Six motor controllers sit in an upright air duct under the drone, and a fan blows up through them. This is the duct's outer end wall.

From the duct's lower edge and the wall's centre line: the duct is 367 mm high, and its front and back panels have inner faces 160 mm apart. Each panel brings M4 screws at 52 and 342 mm, 12 mm outward from the wall's inner face. The nearest controllers stand 1 mm from that face, between 122 and 262 mm up.

A 1.1 kg fuse block hangs on the inside by four M4 screws, 25 mm to each side, at 303 and 337 mm. A bar 16 mm thick and 20 mm high runs along the top, outside the duct, with M4 threads at 0 and 54 mm to each side, 357 mm up. It carries the wall's half of the load, 150 N in a hard landing. Ten are needed yearly.

With controllers 1 mm away, the inner face has to be flat. So the wall is a channel with its 22 mm flanges pointing outward, away from the duct. It is laser-cut from 2 mm 5052 and bent twice.

The flanges meet the front and back panels and have 5.4 mm holes for press-in M4 nuts, so each panel comes off with a key from outside. The hanging bar lies between the flanges at the top. Its three screws go in from the inside, where their low heads are well above the controllers. At 150 N they load the sheet with only 6 MPa each.

The fuse block's four 4.5 mm holes take screws from the outside. The upper pair lies 20 mm below the bar's screws, so the heads clear the bar. There are no other openings, and the air stays in the duct.

The part in CadQuery (millimetres):

```python
"""Outer end wall of the controllers' duct.

Heights count from the ground under the drone, so the duct's lower edge is z = 298. The wall's inner face is x = 0,
its flanges point to +x, and its centre line is y = 0.
"""

import cadquery as cq

TOP_Z = 700
EYE_T = 6
CHORD_Z = TOP_Z + 4 * EYE_T
BLOCK = 36
BEAM_Z = CHORD_Z - BLOCK
HANGER_DROP = 23
SHEET, SHEET_R, FLANGE, FLANGE_SCREW = 2, 2, 22, 10
CASE_TOP = BEAM_Z - HANGER_DROP
RACK_HALF = 80
RACK_FLOOR = 298
RACK_SCREWS = (350, 640)
M4_HOLE = 4.5
CLINCH_HOLE = 5.4
RAIL_H = 20
RAIL_SCREW_INSET = 26
BUS_Z = 618
BUS_GRID = (34, 50)

BUS_HOLES = [(b * BUS_GRID[1] / 2, BUS_Z + a * BUS_GRID[0] / 2) for a in (-1, 1) for b in (-1, 1)]
RAIL_SCREWS = [(n * (RACK_HALF - RAIL_SCREW_INSET), CASE_TOP - RAIL_H / 2) for n in (-1, 0, 1)]


def block(inset):
    """The channel's outline, moved in by the inset at its back and sides, with rounded bends."""
    return (
        cq.Workplane("XY", origin=(inset, 0, RACK_FLOOR))
        .box(FLANGE, 2 * (RACK_HALF - inset), CASE_TOP - RACK_FLOOR, centered=(False, True, False))
        .edges("|Z and <X")
        .fillet(SHEET_R + SHEET - inset)
    )


web_holes = (
    cq.Workplane("YZ")
    .pushPoints(BUS_HOLES + RAIL_SCREWS)
    .circle(M4_HOLE / 2)
    .extrude(SHEET, both=True)
)
flange_holes = (
    cq.Workplane("XZ")
    .pushPoints([(FLANGE - FLANGE_SCREW, z) for z in RACK_SCREWS])
    .circle(CLINCH_HOLE / 2)
    .extrude(RACK_HALF, both=True)
)

result = block(0).cut(block(SHEET)).cut(web_holes).cut(flange_holes)
```
